A field rover of 55 kg laden needs a lower body, 50 a year, that ties together its wheels, battery and instrument deck in mud and showers. From the middle of its underside (x across, y along, z up), the axles lie at y ±147.5, z 47; each wheel unit brings 27 N m of tilt, a 50 mm pilot needing 1 mm clearance, four 11 mm bushes at 45 degrees on a 70 mm circle and four M5 on the axes of a 72 mm circle, and the tyres start at x ±162.5. A 62 x 78 mm battery with a 10 x 4 mm groove along its top enters the -x side at y 0, z 50.5, under a cover on M4 at 78 x 77 mm; mudguards take M4 at y ±55.5, z 122 and y ±117.5 and ±171.5, z 151; the deck's seal lies at z 164, with M5 at x ±140, y -115, -49, 71 and 137, and falls at 35 degrees from y ±186 to end walls at y ±235.

Everything bolts to two side walls, a floor and a bed for the deck's seal, so one folded strip does it. I take 2 mm DC01 steel, laser-cut and bent four times: a floor 300 mm wide, sides 164 mm high and flanges turned in by 18 mm. That leaves 12.5 mm between wall and tyre.

The flanges stop just short of y ±186, and the sides then slope down to meet the end walls, which are welded in. The pilot holes are 52 mm. The sheet is too thin for threads, so the screw holes are sized for press-in nuts, 6.4 mm for M5 and 5.4 mm for M4. The M5 holes in the flanges lie under 3 mm from the bend, where folding would pull them oval, so they are drilled afterwards. So is the lowest M5 hole at each wheel, 3.8 mm from the floor's bend.

The battery's opening is 64 x 80 mm. An 8 mm tongue hangs 4 mm into it and fits the groove, so the pack enters one way up only. A 10 mm hole in a rear corner of the floor takes a drain. Powder coating keeps off rust.

The model, in build123d:

```python
"""Tub."""

from math import cos, radians, sin, tan
from build123d import *

BODY_W, BODY_L = 300, 470
FLOOR_Z = 58
DECK_Z = 226
SHEET, THIN = 2, 1.5
DECK_FLAT = 186
SLOPE = 35
GASKET_GAP = 2
FLANGE_W = 18
RELIEF = SHEET / 2  # at each end of the tub's flanges, as wide as it reaches past the bend; welded shut
DRAIN_AT, DRAIN_D = (-120, 210), 10
SIDE_X, END_Y = BODY_W / 2, BODY_L / 2
TUB_TOP = DECK_Z - SHEET - GASKET_GAP
WALL_TOP = DECK_Z - (END_Y - DECK_FLAT) * tan(radians(SLOPE)) - (SHEET + GASKET_GAP) / cos(radians(SLOPE))
FENDER_Z = 222
FENDER_DIP = 160
FENDER_FLAT = (97, 192)
TAB_HOLE = 13
TAB_LONG = 76
TAB_SHORT = 40
TAB_PITCH = 54
WHEELBASE = 295
TYRE_D = 210
AXLE_Z = TYRE_D / 2
HOUSING_PCD = 72
BUSH_D = 11
PILOT_GAP = 1
GEAR_PILOT = 50
GEAR_PCD = 70
BATTERY = (260, 62, 78)
BATTERY_GROOVE = (10, 4)
PAD_T = 8
BATTERY_Z = FLOOR_Z + SHEET + THIN + PAD_T + BATTERY[2] / 2
OPENING = (BATTERY[1] + 2, BATTERY[2] + 2)
HATCH_SCREWS = (78, 77)
BAR = 20
FRAME_Y = 11
RAIL_X = SIDE_X - BAR / 2
FRAME_SCREWS = (-126, 126)  # the outer M5 holes in each flange, along y from FRAME_Y
DECK_SCREWS = (-60, 60)  # the inner M5 holes in each flange, along y from FRAME_Y; their screws hold the deck by themselves
CLINCH = {4: (7.9, 5.4), 5: (8.7, 6.4)}
X, Y, Z = Vector(1, 0, 0), Vector(0, 1, 0), Vector(0, 0, 1)
SIDES = (1, -1)
CUT = Mode.SUBTRACT
ON_BASE = (Align.CENTER, Align.CENTER, Align.MIN)


def facing(at, way, across=None):
    """A place whose z points along way."""
    return Location(Plane(origin=at, z_dir=way, x_dir=across))


def polar(r, angle):
    return (r * cos(radians(angle)), r * sin(radians(angle)))


def bolt_circle(d, count, start=0):
    return [polar(d / 2, start + 360 * k / count) for k in range(count)]


def grid(pitch, centre=(0, 0)):
    """Two or four points, pitch apart in x and y."""
    return sorted({(centre[0] + i * pitch[0] / 2, centre[1] + j * pitch[1] / 2) for i in SIDES for j in SIDES})


def pegs(points, way, d, length, mode=Mode.ADD):
    """Cylinders that start at the points and run along way."""
    with Locations(*[facing(point, way) for point in points]):
        Cylinder(d / 2, length, align=ON_BASE, mode=mode)


def holes(points, way, d, depth):
    pegs(points, way, d, depth, CUT)


def on(z, points):
    return [(x, y, z) for x, y in points]


def outline(plane, points, radius=0):
    with BuildSketch(plane) as sketch:
        with BuildLine():
            Polyline(*points, close=True)
        make_face()
        if radius:
            fillet(sketch.vertices(), radius)
    return sketch.sketch


def folded(plane, points, thickness, radius=None):
    """The section of a bent strip: points follow one face, and the metal lies to their left."""
    radius, face = radius or thickness, [Vector(*point) for point in points]
    ways = [(b - a).normalized() for a, b in zip(face, face[1:])]
    lefts = [Z.cross(way) for way in ways]
    back = [p + (a + b) * (thickness / (1 + a.dot(b))) for p, a, b in zip(face, lefts[:1] + lefts, lefts + lefts[-1:])]
    with BuildSketch(plane) as sketch:
        with BuildLine():
            Polyline(*face, *back[::-1], close=True)
        make_face()
        for k, (a, b) in enumerate(zip(ways, ways[1:]), 1):
            inner, outer = (back[k], face[k]) if a.cross(b).Z > 0 else (face[k], back[k])
            fillet(sketch.vertices().sort_by_distance(inner)[0], radius)
            fillet(sketch.vertices().sort_by_distance(outer)[0], radius + thickness)
    return sketch.sketch


def fender_tabs():
    """Each tab of a fender: a plane on the fender's top with x toward the wheel, its length, and its screws along it."""
    tabs = []
    for end in SIDES:
        tabs.append((Plane((0, end * sum(FENDER_FLAT) / 2, FENDER_Z), X, Z), TAB_LONG, (-TAB_PITCH / 2, TAB_PITCH / 2)))
        normal = (0, end * (FENDER_DIP - FENDER_Z), FENDER_FLAT[0])
        tabs.append((Plane((0, end * FENDER_FLAT[0] / 2, (FENDER_Z + FENDER_DIP) / 2), X, normal), TAB_SHORT, (0,)))
    return tabs


FENDER_SCREWS = [tuple(plane.from_local_coords((0, y, -TAB_HOLE)))[1:] for plane, _, screws in fender_tabs() for y in screws]
FRAME_HOLES, DECK_HOLES = ([(side * RAIL_X, FRAME_Y + y) for side in SIDES for y in screws] for screws in (FRAME_SCREWS, DECK_SCREWS))
HATCH_HOLES = grid(HATCH_SCREWS)
GEAR_HOLES = bolt_circle(GEAR_PCD, 4, 45)
HOUSING_HOLES = bolt_circle(HOUSING_PCD, 4)

top, edge = TUB_TOP - FLOOR_Z, SIDE_X - FLANGE_W
shoulder, end = top - 2 * SHEET - RELIEF, WALL_TOP - FLOOR_Z
knee = END_Y - (shoulder - end) / tan(radians(SLOPE))
with BuildPart() as tub:
    extrude(folded(Plane.XZ, [(-edge, top), (-SIDE_X, top), (-SIDE_X, 0), (SIDE_X, 0), (SIDE_X, top), (edge, top)], SHEET), END_Y, both=True)
    for s in SIDES:
        corner = [(DECK_FLAT - RELIEF, top), (DECK_FLAT - RELIEF, shoulder), (knee, shoulder), (END_Y, end), (END_Y, top)]
        extrude(outline(Plane.YZ, [(s * y, z) for y, z in corner]), SIDE_X, both=True, mode=CUT)
        peak = [(DECK_FLAT, shoulder), (knee, shoulder), (DECK_FLAT, shoulder + (knee - DECK_FLAT) * tan(radians(SLOPE)))]  # the sides follow the slope up to the flanges
        for x in (-SIDE_X, SIDE_X - SHEET):
            extrude(outline(Plane.YZ.offset(x), [(s * y, z) for y, z in peak]), SHEET, dir=X)
    axles = [(-SIDE_X, s * WHEELBASE / 2, AXLE_Z - FLOOR_Z) for s in SIDES]
    holes(axles, X, GEAR_PILOT + 2 * PILOT_GAP, BODY_W)
    holes([(x, y + u, z + v) for x, y, z in axles for u, v in GEAR_HOLES], X, BUSH_D, BODY_W)
    holes([(x, y + u, z + v) for x, y, z in axles for u, v in HOUSING_HOLES], X, CLINCH[5][1], BODY_W)
    holes([(-SIDE_X, y, z - FLOOR_Z) for y, z in FENDER_SCREWS], X, CLINCH[4][1], BODY_W)
    holes(on(top, FRAME_HOLES + DECK_HOLES), -Z, CLINCH[5][1], SHEET)
    holes(on(0, [DRAIN_AT]), Z, DRAIN_D, SHEET)
    with BuildSketch(Plane((-SIDE_X, 0, BATTERY_Z - FLOOR_Z), Y, X)):  # the battery's opening
        RectangleRounded(*OPENING, 5)
        with Locations((0, BATTERY[2] / 2 + 1)):
            RectangleRounded(BATTERY_GROOVE[0] - 2, 2 * BATTERY_GROOVE[1], 1, mode=CUT)  # this tongue lets the pack in one way up only
        with Locations(*HATCH_HOLES):
            Circle(CLINCH[4][1] / 2)
    extrude(amount=SHEET, mode=CUT)

result = tub.part
```
